Eleven million of these tapered rollers a year go into wheel bearings, 22 in each, running in grease at up to 120 °C between an outer raceway of 14.17 degrees half angle and an inner one of 11.07 degrees, whose cones share one apex. Measured along the bearing's axis from that apex, the inner raceway is usable from 114.9 to 127.3 mm; a 47 mm rib ends at 113.9 mm, and a guiding rib at the large end has a face at 89.5 degrees to the raceway, running from 52.1 mm diameter at 127.8 mm to 54.7 mm at 127.5 mm. A kerb strike of 65.5 kN across the bearing presses up to 12.5 kN through one roller and pushes its large end on the guiding rib with 0.7 kN, the spindle bends slightly under load, and a cage holds each roller in a window 14.2 mm long and 5.8 to 6.6 mm wide, outside its centre.

Half the angle between the raceways gives a taper of 1.55 degrees a side. A length of 13.8 mm fills the raceway and leaves at least 0.3 mm at the small rib; the ends are then 6.31 and 7.06 mm across.

At this number the blank is cold-headed from 100Cr6 wire, tumbled, hardened, ground and polished. Corners of 0.7 mm leave 12.4 mm of contact. There 12.5 kN is 1010 N/mm, about 3.55 GPa against the inner raceway, below the 4 GPa on which static ratings are based.

A straight flank would dig in at its ends when the spindle bends, so a logarithmic crown drops it by 0.008 mm there.

The large end slides on the rib, so it is ground to a sphere of R110. It touches 0.46 mm from the foot of the rib's face; R130.4, struck from the apex, would touch 0.1 mm from it. The 0.2 mm dimple is 2.5 mm across, inside the contact, which lies 2 mm from the roller's axis.

The model, in FreeCAD:

```python
"""Roller, standing on its small end at z = 0. ROLLER_START and ROLLER_END are its ends' distances from the raceways' apex, along the roller's own axis."""

import FreeCAD as App
import Part
from FreeCAD import Vector
from math import log, radians, sin, sqrt, tan

ROLLER_TAPER = 1.55  # a side
ROLLER_LENGTH = 13.8
ROLLER_END = 130.4
ROLLER_START = ROLLER_END - ROLLER_LENGTH
ROLLER_CORNER = 0.7
CROWN = 0.005  # factor of a logarithmic crown, which drops 0.008 at the ends of the flank
END_RADIUS = 110  # the large end is a sphere of 84% of its distance from the apex, which leaves an oil wedge all round
DIMPLE_R, DIMPLE_DEPTH = 4, 0.2  # in the large end


def roller_radius(z):
    """A roller's radius, so far from its small end."""
    return (ROLLER_START + z) * tan(radians(ROLLER_TAPER))


def roller_flank():
    """(r, z) along a roller's flank: its taper less its crown."""
    stations = [(x, ROLLER_LENGTH * (1 + x) / 2) for x in (sin(radians(a)) for a in range(-80, 81, 10))]
    return [(roller_radius(z) + CROWN * log(1 - x**2), z) for x, z in stations]


def roller_end(r):
    """Height of a roller's large end, at a radius."""
    return ROLLER_LENGTH - END_RADIUS + sqrt(END_RADIUS**2 - r**2)


def corner(a, b, z):
    """Radius of a corner's centre at height z, and the point where the corner meets the flank through a and b."""
    slope = (b[0] - a[0]) / (b[1] - a[1])
    k = sqrt(1 + slope**2)
    r = a[0] + slope * (z - a[1]) - ROLLER_CORNER * k
    return r, (r + ROLLER_CORNER / k, z - ROLLER_CORNER * slope / k)


flank = roller_flank()
small_z = ROLLER_CORNER
large_z = ROLLER_LENGTH - END_RADIUS + sqrt((END_RADIUS - ROLLER_CORNER) ** 2 - (flank[-1][0] - ROLLER_CORNER) ** 2)
small_r, small = corner(flank[1], flank[2], small_z)
large_r, large = corner(flank[-3], flank[-2], large_z)
end_r = large_r * END_RADIUS / (END_RADIUS - ROLLER_CORNER)  # where the large end meets its corner
mid = ROLLER_CORNER * sqrt(0.5)  # to a point halfway round a corner

bottom = Vector(0, 0, 0)
top = Vector(0, 0, ROLLER_LENGTH)
small_edge = Vector(small_r, 0, 0)
large_edge = Vector(end_r, 0, roller_end(end_r))
flank_points = [Vector(r, 0, z) for r, z in [small, *flank[2:-2], large]]
flank_curve = Part.BSplineCurve()
flank_curve.interpolate(flank_points)

profile = [
    Part.LineSegment(bottom, small_edge),
    Part.Arc(small_edge, Vector(small_r + mid, 0, small_z - mid), flank_points[0]),
    flank_curve,
    Part.Arc(flank_points[-1], Vector(large_r + mid, 0, large_z + mid), large_edge),
    Part.Arc(large_edge, Vector(end_r / 2, 0, roller_end(end_r / 2)), top),
    Part.LineSegment(top, bottom),
]
wire = Part.Wire([curve.toShape() for curve in profile])
roller = Part.Face(wire).revolve(Vector(0, 0, 0), Vector(0, 0, 1), 360)
dimple = Part.makeSphere(DIMPLE_R, Vector(0, 0, ROLLER_LENGTH - DIMPLE_DEPTH + DIMPLE_R))

result = roller.cut(dimple)
Part.show(result)
```
